A gear wheel is held on the end of its shaft by one central screw. The screw's head is smaller than the wheel's bore, so something must pass its pull on to the wheel.

- Wheel: flat seat from the 9 mm bore out to 16.3 mm diameter. A keyway 2 mm wide cuts through it, out to 5.5 mm from the axis.
- Shaft end: 0.5 mm below that seat. It must not be touched.
- Screw: M4, head 7 mm across, pull about 3 kN when tightened.
- Room for the disc above the seat: 16 mm across and 3 mm thick; another turning part passes beyond that. It stays 6.2 mm from the wheel's axis, so the screw's head, 4 mm high, clears it.
- Runs in grease at up to 3,250 rpm.
- Quantity: 2,000 a year.

The disc bridges a 9 mm hole with 3 kN in its middle, so bending sets its thickness. The pull enters under the screw head at a mean radius of 2.8 mm and leaves on the wheel at 5.25 mm. Taken as a ring, that is 3,000 × 2.4 / 2π, about 1,150 N mm, on a section 3.85 mm wide. At 2.5 mm thick the stress is about 290 MPa as a mean over that width. The ring is wide for its radius, so the stress peaks at the edge of the hole, at a little over 500 MPa. Mild steel would dish at that, but heat-treated 42CrMo4, which yields at about 900 MPa in this size, carries it.

An outside of 12 mm gives a seat 1.5 mm wide round the bore, 0.5 mm at the keyway, and stays well inside the room. The hole is 4.3 mm for the M4 screw. Only the outer edge away from the wheel is chamfered, so that the seat keeps its full width. It is a plain turned part, tumbled to take off the burrs.

The model, in OpenSCAD:

```openscad
// End disc. z = 0 is the face under the screw's head; the face at z = 2.5 lies on the wheel's seat.

$fn = 96;

EDGE = 0.3;
END_DISC = [4.3, 12, 2.5];  // bore, diameter, thickness

bore_r = END_DISC[0] / 2;
disc_r = END_DISC[1] / 2;
thickness = END_DISC[2];

rotate_extrude()
    polygon([
        [bore_r, 0],
        [disc_r - EDGE, 0],
        [disc_r, EDGE],
        [disc_r, thickness],
        [bore_r, thickness]
    ]);
```
